- Holds the foot of a camera mast on a patrol robot's horizontal cross tube, and lets the mast be set upright before its upper brace is screwed tight.
- Datum: the tube's axis. The tube is 47.625 mm across.
- The mast's seat plate, 9.5 mm thick, lies flat 36 mm above the axis. It has a clearance hole for M6 31 mm ahead of the axis and a tapped M6 hole 31 mm behind it.
- The rear hole is hidden under the mast's foot, so a key can reach it only from below.
- A flange on the tube begins 28.5 mm outboard of the line of these two holes.
- Loads: 625 N fore and aft when someone pushes the mast; about 50 N of weight, 42 mm behind the axis.
- Outdoors, in rain and road dirt. 25 a year.

The mast must turn on the tube and then stay put, so this is a slit collar with a flat top. It is milled from 6061 plate, 25 mm thick, 80 long and 68 high, which stays clear of the flange outboard.

The bore has 0.06 mm of play on the tube, and a 5 mm slit opens it to the front. An M6 screw from below pinches the slit. At 6 kN its friction holds at least 6,000 × 0.15 × 24 mm = 21.6 N m, ten times what the mast's weight asks. The upper jaw is tapped right through, so the same thread takes the seat's front screw from above.

The rear screw has to come from below. Its head goes up a counterbore 28 mm deep, which keeps the screw to 50 mm. This leaves only about 2 mm of wall beside the bore at the counterbore's end, the thinnest place in the part.

The model, in FreeCAD:

```python
"""Mast clamp. A slit collar on the cross tube, with a flat top for the mast's seat; x runs rearward, y up."""

import FreeCAD as App
import Part
from FreeCAD import Vector

CLEAR = {2.5: 2.9, 3: 3.4, 4: 4.5, 5: 5.5, 6: 6.6, 8: 9, 12: 12.5}
HEAD_WAY = 11
TUBE_D = 47.625
CLAMP_W = 25
CLAMP_L = 80
CLAMP_H = (-32, 36)
CLAMP_BOLT = 31
CLAMP_SLIT = 5
CLAMP_PLAY = 0.06
CLAMP_SINK = 28


def hole(diameter, x, y, depth):
    """A hole's cylinder, upward from this height, midway across the clamp."""
    return Part.makeCylinder(diameter / 2, depth, Vector(x, y, CLAMP_W / 2), Vector(0, 1, 0))


low, top = CLAMP_H
clamp = Part.makeBox(CLAMP_L, top - low, CLAMP_W, Vector(-CLAMP_L / 2, low, 0))
clamp = clamp.makeFillet(2, [e for e in clamp.Edges if abs(e.BoundBox.ZLength - CLAMP_W) < 0.01])
clamp = clamp.cut(Part.makeCylinder((TUBE_D + CLAMP_PLAY) / 2, CLAMP_W))
clamp = clamp.cut(Part.makeBox(CLAMP_L, CLAMP_SLIT, CLAMP_W, Vector(-CLAMP_L, -CLAMP_SLIT / 2, 0)))

clamp = clamp.cut(hole(6, -CLAMP_BOLT, 0, top))
clamp = clamp.cut(hole(CLEAR[6], -CLAMP_BOLT, low, -low))
clamp = clamp.cut(hole(CLEAR[6], CLAMP_BOLT, low, top - low))
clamp = clamp.cut(hole(HEAD_WAY, CLAMP_BOLT, low, CLAMP_SINK))

result = clamp
Part.show(result)
```
